This shaft links a motor low in a robot's column to a belt pulley on top, and vacuum passes up through it. Zero is its upper end face, where the pulley seats; down is negative.

- Pulley: 25 mm socket, 6 mm deep; four M3 screws on a 19.5 mm circle from 45°; a 3 mm dowel at 0° on that circle; a 12 × 1 mm O-ring round the vacuum passage.
- Upper bearing, 25 × 37 × 7 mm: -6.5 to -13.5 mm, resting on the shaft below it.
- Rotor carrier, 25 mm bore: -112 to -162.5 mm, stopped at its top; 5 × 5 × 16 mm key centred at -126 mm.
- Two 25 mm bearings to -176.5 mm, a spacer to -182 mm, an M25 × 1.5 locknut to -189 mm.
- Lip seal for 12 mm: -189.5 to -192.5 mm.

Peak torque 3 N m; belt pull 160 N sideways. It runs inside a bore that narrows to 34 mm. Indoor air; 150 a year.

Everything threads on from the two ends, so the shaft is thickest in the middle: 29 mm between two 25 mm ends. The steps stop the upper bearing at -13.5 mm and the carrier at -112 mm. The locknut then clamps bearings and carrier against the lower step.

I turn it from stainless 303, which cuts freely and does not rust under the seal. The journals and the 12 mm seal nose are ground.

A 9 mm bore carries the vacuum. The keyseat still leaves 4.3 mm of wall beside it. A 0.7 mm long, 12 mm nose on top centres the O-ring.

Stiffness matters more than strength. Over the 98.5 mm thick part, 3 N m twists it by 3000 × 98.5 / (77,000 × 68,800) = 0.00006 rad.

The thread ends in a 22.8 mm relief, 3 mm long, so the locknut runs fully home.

The model, in build123d:

```python
"""Waist spindle. Heights are from the top of the robot's column, so the face where the pulley seats is at z = 35."""

import math
from build123d import *

PITCH = {2: 0.4, 2.5: 0.45, 3: 0.5, 4: 0.7, 5: 0.8, 6: 1, 8: 1, 10: 1}
LEAD_IN = 0.5
FLOAT = 0.5  # a floating bearing has room each way
RING_H = 27.5
GAP = 0.5
INNER_BEARING = (25, 37, 7)
RING_STEP = 4
SPINDLE_TOP = RING_H + GAP + 1
STEADY_Z = SPINDLE_TOP - FLOAT - INNER_BEARING[2]  # the waist spindle is held by its lower pair; its top bearing floats
HOUSING_H = 60
ROTOR_H = 26
MOTOR_DROP = 30
ROTOR_FOOT = -MOTOR_DROP - ROTOR_H / 2
END_Z = -RING_STEP - 2 * HOUSING_H
END_FLOOR = 3.5
SHAFT_D, SHAFT_BORE, SHAFT_NOSE, SHAFT_CIRCLE, SHAFT_SOCKET = 29, 9, 12, 19.5, 6
KEY = (5, 16)
KEYSEAT_R = 8.8
CARRIER_TOP = -RING_STEP - HOUSING_H + ROTOR_FOOT + ROTOR_H + 4
KEY_Z, NUT_SPACER, LOCKNUT_H = CARRIER_TOP - 14, 5.5, 7  # the spacer keeps the locknut clear of the two lower bearings' housing, even if they come under their nominal width
LOCKNUT_Z = END_Z - END_FLOOR - 2 * INNER_BEARING[2] - NUT_SPACER - LOCKNUT_H
SHAFT_RELIEF = (22.8, LOCKNUT_Z + LOCKNUT_H + 1.5, LOCKNUT_Z + LOCKNUT_H + 4.5)
NOSE_L = 6
PIN = (3, 6)  # the dowel that clocks the pulley: diameter, length
DOWN = (Align.CENTER, Align.CENTER, Align.MAX)
PLUS_Z = (0, 0, 1)


def polar(radius, angle):
    return radius * math.cos(math.radians(angle)), radius * math.sin(math.radians(angle))


def bolt_circle(d, count, start=0):
    return [polar(d / 2, start + 360 * k / count) for k in range(count)]


def seat(point, facing):
    """The place of a hole's mouth or a screw's head; its z points out of the work."""
    return Plane(origin=point, z_dir=facing).location


def seats(points, z, facing=PLUS_Z):
    return [seat((x, y, z), facing) for x, y in points]


def half_section(*corners):
    """The section of a turned piece, from corners (diameter, z) or (diameter, z, chamfer)."""
    with BuildSketch(Plane.XZ) as section:
        Polygon(*[(c[0] / 2, c[1]) for c in corners], align=None)
        for d, z, size in (c for c in corners if len(c) == 3):
            chamfer(section.vertices().sort_by_distance((d / 2, z, 0))[0], size)
    return section.sketch


def drilled(places, d, depth):
    with Locations(*places):
        Cylinder(d / 2, depth, align=DOWN, mode=Mode.SUBTRACT)


def tapped(places, size, depth, drill_depth=None):
    drilled(places, size, depth)
    drilled(places, size - PITCH[size], drill_depth or depth + 2 * PITCH[size])


SHAFT_SCREWS, SHAFT_PIN = bolt_circle(SHAFT_CIRCLE, 4, 45), polar(SHAFT_CIRCLE / 2, 0)

journal, top, foot = INNER_BEARING[0], SPINDLE_TOP + SHAFT_SOCKET, LOCKNUT_Z
relief_d, relief_foot, relief_top = SHAFT_RELIEF
with BuildPart() as spindle:
    revolve(half_section((SHAFT_BORE, foot - NOSE_L), (SHAFT_NOSE, foot - NOSE_L, LEAD_IN), (SHAFT_NOSE, foot), (journal, foot, 1), (journal, relief_foot), (relief_d, relief_foot),
                         (relief_d, relief_top), (journal, relief_top), (journal, CARRIER_TOP), (SHAFT_D, CARRIER_TOP, 0.3),
                         (SHAFT_D, STEADY_Z, 0.3), (journal, STEADY_Z), (journal, top, LEAD_IN),
                         (SHAFT_NOSE, top), (SHAFT_NOSE, top + 0.7), (SHAFT_BORE, top + 0.7)), Axis.Z)
    with BuildSketch(Plane.YZ.offset(KEYSEAT_R)):
        with Locations((0, KEY_Z)):
            SlotOverall(KEY[1], KEY[0], rotation=90)
    extrude(amount=KEY[0], mode=Mode.SUBTRACT)
    tapped(seats(SHAFT_SCREWS, top), 3, 8)
    drilled(seats([SHAFT_PIN], top), PIN[0], PIN[1] / 2 + 0.5)

result = spindle.part
```
